A hollow drone arm, 8 mm wide with a channel 5.2 mm wide, is open below and needs a closing piece that also stands it on the ground, 35.5 mm under the closed arm's lower face (z 0, with x along the arm from its hinge). The arm's edge is at z 1; its screw bosses end at z 2.1 at x 13 and 42, y -0.45, and at z 2.0 at 5.6 mm from the motor's centre (x 76.8), ±70° from the arm's line, inside a cup of 8.7 mm inner radius. Beyond the cup an eight-sided hood, 11.2 mm wide about x 87.6, y -2, covers the antenna's place; at the hinge the arm ends in a barrel of 4.9 mm outer and 3.9 mm inner radius, open at the back for the leads, from about 60° to 236°. At the hinge a 5.85 mm cam slides 0.6 mm but mustn't turn in the piece under 0.15 N m, held by two opposed keys on the x line, 52° wide and out to radius 3.9, below leads that start at z 2.35; a 3 x 24 mm antenna has to stand upright near x 88.5, y -2.5, a bad landing puts 10 N sideways on the foot, and 50,000 are made a year.

Strip and leg are one PC-ABS moulding, because a joint between them would sit where the landing load bends hardest: 10 N x 35 mm is about 350 N mm.

The leg is an eight-sided tube with 1 mm walls, 11.2 mm wide at the top and 8.6 at the foot. It is open upward, so the core draws out and the antenna drops in. Two ribs 1.1 mm thick grow out of its flanks from about z -6 and stand up inside the motor's cup to z 3.7, past a screw on each side. They carry the bending into the arm; I estimate 35 MPa in them, to be tested.

The strip is 1 mm thick, and low lips locate it in the channel. At the hinge a collar rises to z 2.2, just under the lowest lead. Its bore guides the cam with 0.1 mm of play, and two keyways, 0.8° wider on each flank than the keys, stop it turning. The screw heads sit in wells.

CAD program (CadQuery, mm):

```python
"""Front right leg."""

import math
import cadquery as cq

DRAFT = math.tan(math.radians(0.75))
SHUT_OFF = math.tan(math.radians(3))  # edges of windows and steps lean so where the mould's halves shut on each other
WALL, WEB, THIN, RIB = 1.2, 1.1, 1.0, 0.9
INSIDE_R, ROOT_R = 0.6, 0.4  # inside corners between walls, and the roots of bosses and ribs
FRONT_HINGE, FRONT_MOTOR = (28, 27.3), (75.7, 87.5)
FRONT_Z = 35.5  # underside of the arm
BARREL_R = 4.9
REACH = math.dist(FRONT_HINGE, FRONT_MOTOR)
SMALL = (1.4, 1.1, 1.6, 3.2, 2.7, 1.16)
ARM_W = 8
COVER_T = 1
ARM_WALL = 1.4
CUP_R = 9.7
CUP_H = 8
DISH_R = 7
DISH_Z = -1.7
LEG = ((10.8, 2, 11.2), (11.7, 2.5, 8.6))  # top and foot: beyond the motor, aside, width; drafted all round
GUSSET = (2, -4.6)
COVER_SCREWS, COVER_ASIDE = (13, 42), 0.45  # off the middle, to let the leads pass
LEG_SCREWS, LEG_SEAT_Z = (5.6, 70), 1.1  # one each side of the leg: radius and bearing from the motor
LEG_RIB_Z, LEG_RIB_GAPS = 3.7, (24, 22)  # half angles of the gaps over the leg and toward the arm; 10 N at the foot stress the ribs with 35 MPa
LEAD_WINDOW, LINTEL_Z, COLLAR_H = (-234, -62), 5.8, 2.2  # the barrel is open over the whole fold, and the leads wind round the cam
PIN_PLAY = 0.1
CAM_D = 5.85
TRACK = (2.1, 3.9)
KEY_ANGLE = 26


def ring(corners, z, inset=0.0, radius=0.0):
    """A closed outline at height z through counterclockwise corners (x, y), moved inward by inset."""
    points = [cq.Vector(x, y, z) for x, y in corners]
    spans = []
    for before, point, after in zip(points[-1:] + points[:-1], points, points[1:] + points[:1]):
        a, b = (point - before).normalized(), (after - point).normalized()
        half = a.getAngle(b) / 2
        left = cq.Vector(-a.y - b.y, a.x + b.x, 0).normalized()
        at = point + left * (inset / math.cos(half))
        if not radius:
            spans.append((at, None, at))
            continue
        r = max(radius - inset, 0.2)
        run = r * math.tan(half)
        spans.append((at - a * run, at + left * (r / math.cos(half) - r), at + b * run))
    edges = []
    for (start, middle, end), after in zip(spans, spans[1:] + spans[:1]):
        if middle is not None:
            edges.append(cq.Edge.makeThreePointArc(start, middle, end))
        edges.append(cq.Edge.makeLine(end, after[0]))
    return cq.Wire.assembleEdges(edges)


def loft(wires, ruled=False):
    return cq.Workplane(obj=cq.Solid.makeLoft(wires, ruled))


def stack(*levels, radius=0.0):
    """A solid with straight flanks through levels (corners, z, inset)."""
    return loft([ring(*level, radius=radius) for level in levels], ruled=True)


def oblong(x0, x1, y0, y1):
    return [(x0, y0), (x1, y0), (x1, y1), (x0, y1)]


def slab(x0, x1, y0, y1, root, tip):
    """A block from height root to height tip, narrowing by the draft."""
    corners = oblong(x0, x1, y0, y1)
    return stack((corners, root, 0), (corners, tip, DRAFT * abs(tip - root)))


def post(x, y, d, root, tip, draft=DRAFT):
    """A round boss or core pin of diameter d at its root."""
    foot, way, high = cq.Vector(x, y, root), cq.Vector(0, 0, math.copysign(1, tip - root)), abs(tip - root)
    if draft:
        return cq.Workplane(obj=cq.Solid.makeCone(d / 2, d / 2 - draft * high, high, foot, way))
    return cq.Workplane(obj=cq.Solid.makeCylinder(d / 2, high, foot, way))


def boss(x, y, d, floor, tip):
    """A round boss of diameter d that stands on a level floor, with a rounded root."""
    r, high = d / 2, tip - floor
    mid = ROOT_R * (1 - math.sqrt(0.5))
    return (
        cq.Workplane("XZ")
        .moveTo(r + ROOT_R, 0)
        .threePointArc((r + mid, mid), (r, ROOT_R))
        .lineTo(r - DRAFT * (high - ROOT_R), high)
        .lineTo(0, high)
        .lineTo(0, -0.1)
        .lineTo(r + ROOT_R, -0.1)
        .close()
        .revolve(360, (0, 0, 0), (0, 1, 0))
        .translate((x, y, floor))
    )


def turned(profile, x=0):
    """A half section (r, z) turned about an upright axis."""
    return cq.Workplane("XZ").polyline(profile).close().revolve(360, (0, 0, 0), (0, 1, 0)).translate((x, 0, 0))


def polar(radius, angle, centre=(0, 0)):
    return centre[0] + radius * math.cos(math.radians(angle)), centre[1] + radius * math.sin(math.radians(angle))


def sector(inner, outer, first, last, z):
    """The outline of a part of a ring between two bearings."""
    middle = (first + last) / 2
    return (
        cq.Workplane("XY", origin=(0, 0, z))
        .moveTo(*polar(outer, first))
        .threePointArc(polar(outer, middle), polar(outer, last))
        .lineTo(*polar(inner, last))
        .threePointArc(polar(inner, middle), polar(inner, first))
        .close()
        .val()
    )


def lobes(inner, outer, *levels):
    """Two opposed sectors about +x and -x, through levels (z, half angle); their flanks are helical."""
    blank = loft([sector(inner - 0.5, outer + 0.5, -half, half, z) for z, half in levels], ruled=True)
    lobe = blank.intersect(turned([(inner, -5), (outer, -5), (outer, 5), (inner, 5)]))
    return lobe.union(lobe.rotate((0, 0, 0), (0, 0, 1), 180))


def leg_outline(level, gusset=0.0):
    """The eight-sided leg between its top (0) and its foot (1); the gusset widens it toward the motor."""
    beyond, aside, width = (a + (b - a) * level for a, b in zip(*LEG))
    x, a, b = REACH + beyond, width / 2, width * 0.24
    return [(x + u - gusset * (u < 0), aside + v) for u, v in ((a, -b), (a, b), (b, a), (-b, a), (-a, b), (-a, -b), (-b, -a), (b, -a))]


def cover_skin(depth=0.0):
    floor, top = -FRONT_Z, COVER_T + bool(depth)
    knee = (COVER_T - GUSSET[1]) / (COVER_T - floor)
    radius = (THIN + INSIDE_R) * (depth == THIN)  # the leg's corners are rounded inside
    dish = turned([
        (0, DISH_Z + depth * WALL),
        (DISH_R - depth * 0.4, DISH_Z + depth * WALL),
        (CUP_R - 0.05 - depth * 1.1, 0.4 + depth * 0.4),
        (CUP_R - depth, top),
        (0, top),
    ], REACH)
    leg = stack(
        (leg_outline(1), floor + depth, 0.6 + depth * 0.6),
        (leg_outline(1), floor + 0.6 + depth, depth),
        (leg_outline(knee), GUSSET[1], depth),
        (leg_outline(knee * 0.7, GUSSET[0] * 0.3 - depth * 0.5), GUSSET[1] + 1.8, depth),
        (leg_outline(0, GUSSET[0] - depth * 0.9), DISH_Z + 0.5, depth + 0.05),
        (leg_outline(0, GUSSET[0] + 0.1), top, depth),
        radius=radius,
    )
    skin = dish.union(leg)
    if not depth:
        strip = oblong(0, REACH - 5, -ARM_W / 2, ARM_W / 2)
        skin = skin.union(stack((strip, 0, 0.5), (strip, 0.5, 0.02), (strip, COVER_T, 0)))
        skin = skin.union(turned([(0, 0), (BARREL_R - 0.3, 0), (BARREL_R - 0.02, 0.3), (BARREL_R, COVER_T), (0, COVER_T)]))
    return skin


def lead_window(clear=0.0):
    """The gap in the back of the barrel."""
    first, last = LEAD_WINDOW
    lean = SHUT_OFF * LINTEL_Z
    levels = ((0, lean, math.degrees(lean / (BARREL_R - THIN / 2)) - 0.4), (LINTEL_Z, 0, -0.4))
    return loft([sector(2.5, 6.5 + out, first + clear - grow, last - clear + grow, z) for z, out, grow in levels])


def cover_screws():
    """Each screw's place in the left arm, and the height of the face under its head."""
    radius, bearing = LEG_SCREWS
    return [(x, COVER_ASIDE, 1.2) for x in COVER_SCREWS] + [(*polar(radius, side * bearing, (REACH, 0)), LEG_SEAT_Z) for side in (1, -1)]


def leg_ribs(skin):
    """Two deep ribs that stand inside the motor's cup, pass the screws and merge into the leg's walls just below."""
    outer, (beyond, aside, _) = CUP_R - THIN - 0.12, LEG[0]
    bearing, (over, behind) = math.degrees(math.atan2(aside, beyond)), LEG_RIB_GAPS
    room = skin.union(post(REACH, 0, 2 * CUP_R, COVER_T, CUP_H, 0))
    levels = [(z, DRAFT * (z - COVER_T)) for z in (-FRONT_Z, LEG_RIB_Z)]
    ribs = [loft([sector(outer - WEB + lean, outer - lean, first + 7 * lean, last - 7 * lean, z) for z, lean in levels])
            for first, last in ((bearing + over, 180 - behind), (behind - 180, bearing - over))]
    return [rib.translate((REACH, 0, 0)).intersect(room) for rib in ribs]


def make_cover():
    """The strip that closes the arm from below, with the leg."""
    lip, keyway = ARM_W / 2 - ARM_WALL - 0.12, KEY_ANGLE + 0.8
    screws = cover_screws()
    middle_skin = cover_skin(THIN / 2)
    cover = cover_skin().cut(cover_skin(THIN))
    for x, y, seat in screws[:2]:
        cover = cover.union(post(x, y, SMALL[4] + 1.3, seat - 0.7, seat + RIB))
    for x, y, seat in screws[2:]:
        cover = cover.union(boss(x, y, SMALL[4] + 2.1, DISH_Z + WALL, seat + RIB).intersect(middle_skin))
    for rib in leg_ribs(middle_skin):
        cover = cover.union(rib)
    for first, last in ((COVER_SCREWS[0] + 5, COVER_SCREWS[1] - 5), (COVER_SCREWS[1] + 5, REACH - CUP_R - 3)):  # lips that locate it in the channel
        cover = cover.union(slab(first, last, lip - THIN, lip, COVER_T - 0.1, COVER_T + 0.8).mirror("XZ", union=True))
    cover = cover.union(post(0, 0, 2 * (BARREL_R - THIN - 0.08), COVER_T - 0.1, COLLAR_H))  # a collar in the barrel takes the cam's keys
    cover = cover.union(slab(0, BARREL_R + 0.5, -lip, lip, COVER_T - 0.1, COLLAR_H))
    cover = cover.union(post(0, 0, 2 * BARREL_R - 0.1, COVER_T - 0.1, COLLAR_H).intersect(lead_window(1.5)))
    for x, y, seat in screws:
        cover = cover.cut(post(x, y, SMALL[4] + 0.2, seat, DISH_Z - 1, -DRAFT))
    for x, y, seat in screws:
        cover = cover.cut(post(x, y, SMALL[2], seat - 0.1, seat + 2, 0))
    bore = (CAM_D + PIN_PLAY) / 2
    cover = cover.cut(turned([(0, -0.1), (bore, -0.1), (bore, COLLAR_H - 0.2), (CAM_D / 2 + 0.25, COLLAR_H + 0.1), (0, COLLAR_H + 0.1)]))
    return cover.cut(lobes(TRACK[0], TRACK[1] + PIN_PLAY / 2, (-0.1, keyway), (COLLAR_H - 0.3, keyway), (COLLAR_H + 0.1, keyway + 4)))


result = make_cover().mirror("XZ")
```
